Design the fan that cools a 550 W motor. It sits on the rear end of the motor shaft, under a cowl. It draws air in through a grille behind it, and the cowl leads the air forward along the motor's fins.

Lengths count backward from the shoulder on the shaft.

- **Shaft:** 15 mm in diameter. A key 5 mm wide stands 2 mm out of it, from 2 to 18 mm. A circlip goes on at 20.1 mm, with pliers.
- **Fit:** no rattle on shaft or key; it comes off whenever the brake in front of it is serviced.
- **Speed:** up to 1,500 rpm, in either direction, with the same cooling.
- **Room:** the brake's bolts end 10 mm in front of the shoulder. The cowl's inside is 70.5 mm from the axis beside the shoulder and narrows to 66 mm at 26 mm. The grille is at 45 mm.
- **Surroundings:** dust and hose water.
- **Quantity:** 4,000 a year.

Because the motor runs both ways, the nine blades are flat and stand straight out from the axis. They rise from a 120 mm disc on the motor's side. The disc closes their front, so the air has to leave at the rim, where a gap of about 10 mm to the cowl lets it turn forward.

The blades run from 20 to 58 mm from the axis. The open middle takes in the air and leaves room for circlip pliers round the 24 mm hub. The hub is 20 mm long, so it has 0.1 mm of play under the circlip.

I mould it in polypropylene with 30 % glass. Polypropylene takes up hardly any water, so the bore keeps its size. The bore is 14.85 mm at mid-length, 0.15 mm tight on the shaft, and opens to about 15.04 mm at both ends. That lets the mould's cores draw out both ways and the hub start easily on the shaft. A keyway takes the drive.

Disc and blade feet are both 2.5 mm thick, so they cool evenly. The blades taper by 1 degree a side for release, and 0.8 mm fillets ease their feet.

CAD program (CadQuery, mm):

```python
"""Fan."""

import math

import cadquery as cq

SMALL_KEY = (5, 5, 16, 3)
KEYWAY = {8: 3.3, 6: 2.8, 5: 2.3}  # DIN 6885: depth in the hub
FAN_D = 120
FAN_HUB_D = 24
FAN_HUB_L = 20
FAN_T = 2.5
BLADES = 9
BLADE_H = 24
FAN_FIT = 0.15

FAN_BORE = 15

fan = (
    cq.Workplane("XZ")
    .polyline([
        (0, 0),
        (FAN_D / 2, 0),
        (FAN_D / 2 - 0.1, FAN_T),
        (FAN_HUB_D / 2, FAN_T),
        (FAN_HUB_D / 2 - 0.3, FAN_HUB_L),
        (0, FAN_HUB_L),
    ])
    .close()
    .revolve(360, (0, 0, 0), (0, 1, 0))
)

blades = (
    cq.Workplane("XY", origin=(0, 0, FAN_T))
    .polarArray(FAN_D / 2 - 21, 0, 360, BLADES)
    .rect(38, FAN_T)
    .extrude(BLADE_H - FAN_T, taper=1)
)
fan = fan.union(blades)

# the feet of the hub and the blades, without the rim
rim = FAN_D / 2 - 1
fan = fan.edges(
    cq.selectors.BoxSelector((-rim, -rim, FAN_T - 0.1), (rim, rim, FAN_T + 0.1), boundingbox=True)
).fillet(0.8)

# tight on the shaft, and drafted from its middle
bore_r = (FAN_BORE - FAN_FIT) / 2
key_w = SMALL_KEY[0]
key_x = FAN_BORE / 2 + KEYWAY[key_w]
draft = FAN_HUB_L / 2 * math.tan(math.radians(0.55))

bore = (
    cq.Workplane("XZ")
    .polyline([
        (0, 0),
        (bore_r + draft, 0),
        (bore_r, FAN_HUB_L / 2),
        (bore_r + draft, FAN_HUB_L),
        (0, FAN_HUB_L),
    ])
    .close()
    .revolve(360, (0, 0, 0), (0, 1, 0))
)
keyway = (
    cq.Workplane("XY")
    .moveTo((key_x + draft) / 2, 0)
    .rect(key_x + draft, key_w + 2 * draft)
    .workplane(offset=FAN_HUB_L / 2)
    .moveTo(key_x / 2, 0)
    .rect(key_x, key_w)
    .workplane(offset=FAN_HUB_L / 2)
    .moveTo((key_x + draft) / 2, 0)
    .rect(key_x + draft, key_w + 2 * draft)
    .loft(ruled=True)
)

result = fan.cut(bore).cut(keyway)
```
